Tread for the driven wheels of a 5 t indoor cart:

- It sits on a cast steel drum, 260 mm in diameter and 160 mm wide. The axle is 150 mm above the floor.
- Load up to 3.7 t per wheel, at 16 rpm. Drive torque is 890 Nm, with peaks of 1,500 Nm.
- Smooth concrete with oil, grit and 4 mm steps. It must grip and must not break up the floor.
- The plate above the wheel has an opening 172 mm wide, centred on it.
- The cart steers by driving its two wheels at different speeds, so the tread also scrubs sideways.
- 120 a year. Worn treads should be replaceable on the same drum.

Rubber soft enough to grip would squash and tear under 3.7 t, and bare steel would slip and mark the concrete. Polyurethane of 92 Shore A stands between them and resists oil. A wheel coater blasts the drum, coats it with adhesive, pours the tread round it and turns it true. A worn tread can be turned off and poured again.

Drum and axle height leave 20 mm of thickness. The running face is flat, so that its whole width bears. Each flank leans in by 2 mm and ends in a 6 mm radius, which keeps the edge from chipping as the wheel scrubs. About 145 mm of flat is left, so 3.7 t is 250 N per mm of width.

The bond has strength to spare: 1,500 Nm at 130 mm radius is 11.5 kN. It passes only near the floor, and over 40 mm of the drum's girth that is 1.8 MPa.

The model, in build123d:

```python
"""Tyre. Its origin is the middle of the wheel and z runs along the axle, so AXLE_Z, the axle's height above the floor, serves here as the outer radius."""

from build123d import *

WHEEL_D, TREAD_T, TREAD_R = 300, 20, 6
WHEEL_W = 160
BOND_T = 0.025  # the coat of adhesive between core and tread
AXLE_Z = WHEEL_D / 2
HALF = WHEEL_W / 2
CORE_D = WHEEL_D - 2 * TREAD_T


def tread_section(half, crown):
    root, shoulder = CORE_D / 2 + BOND_T, AXLE_Z - crown
    with BuildSketch(Plane.XZ) as section:
        with BuildLine():
            flanks = Polyline((shoulder, 2 - half), (root, -half), (root, half), (shoulder, half - 2))
            if crown:
                ThreePointArc(flanks @ 1, (AXLE_Z, 0), flanks @ 0)
            else:
                Line(flanks @ 1, flanks @ 0)
        make_face()
        fillet(section.vertices().group_by(Axis.X)[-1], TREAD_R)
    return section.sketch


half = HALF
crown = 0

with BuildPart() as tread:
    revolve(tread_section(half, crown), Axis.Z)

result = tread.part
```
